The nose of our camera drone has two small headlamps, and each needs a clear lens. The lens sits in a round bore in the nose moulding. Measured from the bore's front rim, the bore is 4.20 mm across at the mouth and narrows to 4.13 mm at 2.8 mm depth. A lamp board closes it at 4.8 mm depth, with its LED facing forward; keep the last 2 mm in front of that board free. The rim is 5.6 mm across outside. The lens goes in from the front and carries no load beyond fingers and grass. It lives outdoors in dry weather, from 0 to 40 °C. We need 100,000 a year.

A plain plug does the job. It is moulded in clear polycarbonate, which takes knocks better than acrylic. The diameter is 4 mm, which leaves 0.13 to 0.2 mm in the tapering bore for glue. At 3 mm long, with its back 2.8 mm deep, it leaves the LED its 2 mm and stands 0.2 mm proud of the rim. The front edge is rounded by 0.9 mm, so nothing sharp stands out.

Nothing in the bore stops the lens: even at the lamp board the bore is 4.08 mm across. So before the board goes in, a pin from behind must hold the lens at its depth while the glue sets. The pin is 3 mm across, and its shoulder rests on the board's seat, so that it reaches 2 mm into the bore.

A piece this small has nowhere to hide its gate. I cut a flat 0.45 mm deep along one side and fill the mould through it. The scar then stays inside the 4 mm circle and can't jam in the bore. The flat goes at the bottom, where it shows least.

The part in build123d (millimetres):

```python
"""Nose lens. z = 0 is its back, 2.8 mm inside the bore's front rim; z points forward, out of the bore, and -y points down."""

import math
from build123d import *

DRAFT = 1.2
LENS_D = 4
LENS_FLAT = 0.45  # under a lens; it keeps the gate's scar off the bore
CUT = Mode.SUBTRACT
UP = (Align.CENTER, Align.CENTER, Align.MIN)


def tan(degrees):
    return math.tan(math.radians(degrees))


def box_plan(x0, x1, y0, y1):
    return [(x0, y0), (x1, y0), (x1, y1), (x0, y1)]


def inset(points, by):
    """A polygon with each side moved inward."""
    ring = [Vector(p) for p in points]
    turn = math.copysign(1, sum(a.cross(b).Z for a, b in zip(ring, ring[1:] + ring[:1])))
    normals = [Vector(0, 0, turn).cross(b - a).normalized() for a, b in zip(ring, ring[1:] + ring[:1])]
    return [tuple(p + (m + n) * (by / (1 + m.dot(n))))[:2] for p, m, n in zip(ring, normals[-1:] + normals, normals)]


def outline(points, blend=0):
    """A closed wire through the points, its corners blended over that length, or each over its own."""
    ring = [Vector(p) for p in points]
    if not blend:
        return Wire.make_polygon(ring)
    blends = blend if isinstance(blend, list) else [blend] * len(ring)
    toward = lambda k, m: ring[k] + (ring[m] - ring[k]).normalized() * min(blends[k], 0.4 * (ring[m] - ring[k]).length)
    edges = []
    for k, corner in enumerate(ring):
        after = (k + 1) % len(ring)
        if blends[k]:
            edges += [Edge.make_bezier(toward(k, k - 1), corner, toward(k, after))]
        edges += [Edge.make_line(toward(k, after), toward(after, k))]
    return Wire(edges)


def lofted(sections, blend=0, ruled=True):
    return Solid.make_loft([outline(s, blend) for s in sections], ruled)


def drafted(plan, z0, z1, draft=DRAFT, blend=0, on=Plane.XY):
    """A prism with that plan at z0, which leans in toward z1."""
    ends = ((plan, z0), (inset(plan, abs(z1 - z0) * tan(draft)), z1))
    return lofted([[on.from_local_coords((*p, z)) for p in points] for points, z in ends], blend)


def block(x0, x1, y0, y1, z0, z1, draft=0, blend=0, on=Plane.XY):
    return drafted(box_plan(x0, x1, y0, y1), z0, z1, draft, blend, on)


with BuildPart() as lens:
    Cylinder(LENS_D / 2, 3, align=UP)
    fillet(lens.edges().group_by(Axis.Z)[-1], 0.9)
    add(block(-LENS_D, LENS_D, -LENS_D, LENS_FLAT - LENS_D / 2, 0, LENS_D), mode=CUT)

result = lens.part
```
